This is the fixed core on which the wrist of a prosthetic hand rotates: it joins the arm coupling to the output of a strain-wave gear and carries 6 Nm of torque and about 3.5 Nm of tilt. Taking the rear face of the wrist's bearing as datum, the bearing (bore 30 mm, 5 mm wide) is followed directly by an encoder ring of 30 mm bore and 6.4 mm length; the coupling plates, with a 16 mm bore and six M2.5 clearance holes on a 24 mm circle, end 2.4 mm behind the datum, and the gear's flange lies 13.4 mm ahead of it, on a 2 mm thick cap whose 12.46 mm spigot enters the hub by 2 mm; six M2.5 screws on a 17 mm circle hold flange and cap to the hub. A bearing retainer of 37.6 mm bore turns round the rear end, a wiring harness in a 12.5 mm grommet passes through the middle, and 100 are made a year.

Everything here shares one axis, so the hub is a turned piece. Free-machining 303 stainless needs no coating, which would alter the bearing's fit.

The 30 mm seat is 0.008 mm over size for a light press. It runs on for the full 11.4 mm, so bearing and encoder ring share one diameter. A flange 33.6 mm across and 2.4 mm thick stops the bearing's inner ring and stays 2 mm clear of the retainer all round.

Behind the flange a 15.96 mm spigot centres the coupling plates. The 12.5 mm bore takes the grommet, and its front end centres the gear's cap.

Six M2.5 threads enter from each end. At 6 Nm the inner circle sees 6 / (6 × 0.0085) = 118 N per screw, which the clamped faces carry by friction. The core holes from the two ends stop 1.5 mm short of each other in depth, so neither set weakens the other.

CAD program (CadQuery, mm):

```python
"""Hub. z points ahead, toward the gear; the bearing's rear face, the datum, lies at z = 5.6."""

import cadquery as cq

PITCH = {2: 0.4, 2.5: 0.45, 3: 0.5, 10: 0.5, 12: 0.5}  # the last two are fine threads
K5 = 0.004
RING_WEB = 3.2
OUTPUT_FROM = 5.6
HUB_R = 15
HUB_END = 17
COUPLING_BOLTS_R = 12
FLEX_BOLTS_R = 8.5


def holes(r, first, z, way, d, depth):
    """Six round cutters on a bolt circle, from height z up (way = 1) or down (way = -1)."""
    return (
        cq.Workplane("XY", origin=(0, 0, z))
        .polarArray(r, first, 360, 6)
        .circle(d / 2)
        .extrude(way * depth)
    )


def tapped(body, r, first, z, way, d, depth):
    """Blind threads; their core holes run on for two pitches."""
    return body.cut(holes(r, first, z, way, d, depth)).cut(
        holes(r, first, z, way, d - PITCH[d], depth + 2 * PITCH[d])
    )


HUB = [(6.25, -1), (7.7, -1), (7.98, -0.7), (7.98, RING_WEB), (16.8, RING_WEB), (16.8, OUTPUT_FROM), (HUB_R + K5, OUTPUT_FROM), (HUB_R + K5, HUB_END - 0.4), (HUB_R - 0.4, HUB_END), (6.55, HUB_END), (6.25, HUB_END - 0.3)]

part = cq.Workplane("XZ").polyline(HUB).close().revolve(360, (0, 0, 0), (0, 1, 0))
part = tapped(part, COUPLING_BOLTS_R, 0, RING_WEB, 1, 2.5, 5.5)
part = tapped(part, FLEX_BOLTS_R, 30, HUB_END, -1, 2.5, 5)

result = part
```
